Steam pressure raises this pin into a ring on a steriliser's closing screw, so the screw can't be undone. Heights are from the underside of the lid's boss.
- The boss has a 24 mm bore up to 26, then a 6.2 mm hole up to 39.7.
- The ring's lower face is at 40.7. Its holes are 7 mm wide and 4.5 mm deep. The pin must clear the ring at rest and enter by at least 3 mm.
- A rubber diaphragm cups the pin from below. Its cup is 16 mm inside and its floor is at 0.6.
- A return spring, 13 mm outside in 0.8 mm wire, sits between the pin and the bore's roof and needs 15.5 mm at rest.
- The ring pushes sideways with up to 1,140 N.
- 0.24 MPa, 134 °C.
- 1,500 a year.

Three diameters on one axis make this a plain turned part, in 316 stainless.

The foot is 16 mm, to fill the diaphragm's cup, with its lower edge chamfered to spare the rubber. It ends at 10.5 and so leaves the spring its 15.5 mm. Above it a 10.5 mm stem runs up inside the spring, which is 11.4 mm inside, and keeps it upright. The stem's shoulder also ends the travel: it meets the bore's roof after 4.5 mm. The ring's holes therefore never take the steam's push.

The 6 mm tip rests flush with the top of its hole, 1 mm below the ring, and enters the ring by 3.5 mm. The sideways push acts about 2.5 mm above the hole's edge, so 1,140 × 2.5 / 21.2 = 134 MPa, against a yield of about 165 for 316 at 134 °C (205 when cold). It holds, with a margin of 1.2. A 5 mm tip would see 232 MPa and bend. A 0.5 mm chamfer helps the tip into the ring.

The model, in build123d:

```python
"""Lock pin. The underside of the lid's boss is at z = 58."""

from build123d import *

CAP_LOW = 113
SPIGOT_LOW = 58
RING_T = 14
RING_PLAY = 0.3
RING_Z = CAP_LOW - RING_PLAY - RING_T
RECESS_Z = RING_Z - 1
PISTON_D = 16
PISTON_TOP = 68.5
LOCK_ROOF = 84
LOCK_D = 6
LOCK_LIFT = 4.5
SKIN = 0.6
PISTON_LOW = SPIGOT_LOW + SKIN
LOCK_PIN = [(PISTON_D / 2 - 0.5, PISTON_LOW), (PISTON_D / 2, PISTON_LOW + 0.5), (PISTON_D / 2, PISTON_TOP), (5.25, PISTON_TOP),
            (5.25, LOCK_ROOF - LOCK_LIFT), (LOCK_D / 2, LOCK_ROOF - LOCK_LIFT), (LOCK_D / 2, RECESS_Z - 0.5), (LOCK_D / 2 - 0.5, RECESS_Z)]
points = [(0, PISTON_LOW), *LOCK_PIN, (0, RECESS_Z)]

with BuildPart() as part:
    with BuildSketch(Plane.XZ):
        Polygon(*points, align=None)
    revolve(axis=Axis.Z)

result = part.part
```
